Lift from a quadcopter's propeller, 25 N, passes through this shaft into the motor's bearings, and so does the odd blade strike. Heights are from the motor's mounting face.

The two bearings have 6 mm bores and 7.8 mm inner rings. They sit at 2.5 to 6.5 mm and 10.5 to 14.5 mm, and the shaft must pull out of them by hand. The rotor's cap has a 6.00 mm bore from 15.3 to 20.5 mm and must grip the shaft. On it stands a propeller hub 7 mm high with a 5.1 mm bore, under an M5 nut 6 mm high.

At the bottom an M3 × 5 bolt holds the shaft in. Between its head and the lower bearing lie a 0.5 mm washer and a 1 mm O-ring, squeezed to 0.8 mm. Weight counts. Yearly quantity 8,000.

The bearing seats need a hard, rustproof, accurate surface, so the shaft is 420 stainless: turned, hardened to about 34 HRC and ground.

The journal is 5.99 mm, which slides through the bearings by hand. The cap's seat is 6.03 mm, so it presses in 0.03 mm tight. Between them a 7.5 mm collar, 0.8 mm high, stops the cap and rests on the upper bearing's inner ring without touching the rest of the bearing.

The lower end is at 2.5 - 0.5 - 0.8 = 1.2 mm, so the bolt head squeezes the O-ring as asked. The M5 stud rises 14 mm above the cap, 1 mm more than hub and nut.

A 2.5 mm bore right through saves weight and is also the core of the M3 thread. The price is at the 4.2 mm neck under the stud: some 9 mm² remain. Lift alone gives 3 MPa there, but nut torque must be limited: to 2 N·m, which pulls with about 2,000 N and, twist included, puts some 260 MPa on the neck. The steel yields at roughly 800 MPa.

The part in FreeCAD (millimetres):

```python
"""Motor shaft."""

import FreeCAD as App
import Part
from FreeCAD import Vector

M3_CORE = 2.5
STACK_H = 7
BEARING_BORE = 6
JOURNAL = BEARING_BORE - 0.01  # g6: the bell pulls out by hand, and the O-ring's thrust reaches both bearings
Z_STATOR = 7.5
Z_TUBE = Z_STATOR + STACK_H
Z_LOW_BEARING = 2.5
COLLAR_D, COLLAR_H = 7.5, 0.8
Z_HUB = Z_TUBE + COLLAR_H
Z_SEAT = 20.5
PRESS = 0.03  # interference of the ground shaft in the reamed cap
STUD_D = 5
STUD_L = 14
STUD_RELIEF = 1.6
WASHER_T = 0.5
ORING_GAP = 0.8
Z_SHAFT = Z_LOW_BEARING - WASHER_T - ORING_GAP
SHAFT_THREAD = 6.5  # M3 in the shaft's lower end


def turned(profile):
    """A solid of revolution about z from corners (radius, z)."""
    points = [Vector(r, 0, z) for r, z in profile]
    face = Part.Face(Part.makePolygon(points + points[:1]))
    return face.revolve(Vector(0, 0, 0), Vector(0, 0, 1), 360)


journal, seat, stud, core, top = JOURNAL / 2, (BEARING_BORE + PRESS) / 2, STUD_D / 2, M3_CORE / 2, Z_SEAT + STUD_L
shoulder = Z_SEAT - 0.3
shaft = turned([(1.7, Z_SHAFT), (journal - 0.3, Z_SHAFT), (journal, Z_SHAFT + 0.3), (journal, Z_TUBE), (COLLAR_D / 2, Z_TUBE), (COLLAR_D / 2, Z_HUB), (seat, Z_HUB),
                (seat, shoulder - 0.3), (seat - 0.3, shoulder), (2.1, shoulder), (2.1, shoulder + STUD_RELIEF), (stud, shoulder + STUD_RELIEF), (stud, top - 0.5),
                (stud - 0.5, top), (core, top), (core, Z_SHAFT + SHAFT_THREAD), (1.5, Z_SHAFT + SHAFT_THREAD), (1.5, Z_SHAFT + 0.2)])

result = shaft
Part.show(result)
```
